An encoder's glass disc needs a dust cover that also holds its light source and circuit board. Heights run rearward from the tops of four pillars; y is up.

- Pillars: 5 mm across, on the diagonals of a 47 mm circle, with M2.5 threads.
- Base below: 56 across, with a step 52.9 across from -11.5 to -10.
- Disc: 39 across, rear face at 1.8. Its hub, up to 12 across, continues rearward to 4, and the hub's bolt, up to 7.6 across with a 7 mm head, to 9.
- Light source: can 4.7 across and 5.5 long in all, with a flange 5.4 across and 0.3 thick at its rear end. Its axis is at x = 0, y = -17.5, parallel to the shaft, and its tip is 0.5 from the disc.
- Main board: 56 across, front face at 8.5, fixed by the pillars' screws, with a 10 mm hole in the middle for the bolt's head.
- A row of pins, 10.2 × 2.1, stands at y = -23.5 under the board.
- A gasketed cap goes over the whole encoder.
- 6,000 a year.

One moulding can be wall, spacer and lamp holder at once. Glass-filled PBT is stiff, insulates and keeps its size when warm.

The ring is 56 mm across with a 1.5 mm wall at the mould's parting; draft thins this to 1.15 mm at the front edge. It runs from 8.5 down to -11, so it laps 1 mm over the base's step without resting there. That leaves dust a bent path 0.2 mm wide or more, and the board's hole stays open by 1.5 mm round the bolt's head. The ring only shields the disc; the gasketed cap has to keep the dust out. Four lugs, 8.5 mm tall, stand on the pillars and set the board's height; 2.7 mm holes pass the screws.

A bridge, 3 mm wide, joins the two lower lugs beside the hub. In its middle a tube 5.2 mm long guides the lamp in a 4.8 mm hole and keeps it parallel to the shaft. The flange rests on the tube's rear end, which puts the lamp's tip at 2.3, 0.5 mm from the disc. The tube stays clear of the pins.

The mould parts flat through the bridge, with draft both ways from there on all but the five holes, whose short core pins are straight and need a polish.

The model, in CadQuery:

```python
"""Holder ring. Shields the disc from dust, carries the main board, and holds the LED on a bridge.

z runs rearward, and the pillars' tops lie at z = 16: take 16 off each height here to get the brief's.
"""

import math
import cadquery as cq

MOULD_DRAFT = 0.6  # degrees, on the wall and lugs; the bridge and the tube have twice this
ENCODER_D = 56
PILLAR_PCD = 47
PILLAR_D = 5
PILLAR_TOP = 16
TRACK_R = 17.5
HOLDER_T, HOLDER_FOOT, HOLDER_PARTING, HOLDER_TOP = 1.5, 5, 21.5, 24.5
BRIDGE_W, BRIDGE_T, LED_SEAT_D, LED_TIP = 3, 2, 7.6, 18.3
LED_D = 4.7
LED_FLANGE_T = 0.3
LED_H = 5.5
LED_Z = LED_TIP + LED_H


def polar(r, angle):
    return r * math.cos(math.radians(angle)), r * math.sin(math.radians(angle))


def lean(height, angle):
    """How far a drafted wall moves over that height."""
    return height * math.tan(math.radians(angle))


PILLARS = [polar(PILLAR_PCD / 2, 45 + 90 * k) for k in range(4)]

bore, seat = ENCODER_D - 2 * HOLDER_T, LED_Z - LED_FLANGE_T
level = cq.Workplane("XY", origin=(0, 0, HOLDER_PARTING))
ends = [
    (HOLDER_FOOT, PILLAR_TOP, HOLDER_PARTING - BRIDGE_T / 2, LED_TIP),
    (HOLDER_TOP, HOLDER_TOP, HOLDER_PARTING + BRIDGE_T / 2, seat),
]

a, b = PILLAR_PCD / 2 - PILLAR_D / 2 - 0.2, ENCODER_D / 2 - HOLDER_T / 2
w = PILLAR_D / 2 + 0.2
lug_outline = (
    cq.Sketch()
    .polygon([(a, -w), (b, -w), (b, w), (a, w), (a, -w)])
    .vertices("<X")
    .fillet(PILLAR_D / 2)
)

holder = cq.Workplane("XY")
for wall, pillar, bridge, tube in ends:
    slant = lean(abs(wall - HOLDER_PARTING), MOULD_DRAFT)
    ring = (
        cq.Workplane("XZ")
        .polyline([
            (bore / 2, HOLDER_PARTING),
            (ENCODER_D / 2, HOLDER_PARTING),
            (ENCODER_D / 2 - slant, wall),
            (bore / 2 + slant, wall),
        ])
        .close()
        .revolve(360, (0, 0, 0), (0, 1, 0))
    )
    holder = holder.union(ring) if holder.solids().size() else ring

    lug = level.placeSketch(lug_outline).extrude(pillar - HOLDER_PARTING, taper=MOULD_DRAFT)
    for k in range(4):
        holder = holder.union(lug.rotate((0, 0, 0), (0, 0, 1), 45 + 90 * k))

    bar = (
        level.center(0, -TRACK_R)
        .rect(2 * PILLARS[0][0], BRIDGE_W)
        .extrude(bridge - HOLDER_PARTING, taper=2 * MOULD_DRAFT)
    )
    led_tube = (
        level.center(0, -TRACK_R)
        .circle(LED_SEAT_D / 2)
        .extrude(tube - HOLDER_PARTING, taper=2 * MOULD_DRAFT)
    )
    holder = holder.union(bar).union(led_tube)

screw_holes = cq.Workplane("XY").pushPoints(PILLARS).circle(2.7 / 2).extrude(HOLDER_TOP + 1)
led_hole = cq.Workplane("XY").center(0, -TRACK_R).circle((LED_D + 0.1) / 2).extrude(HOLDER_TOP + 1)

result = holder.cut(screw_holes).cut(led_hole)
```
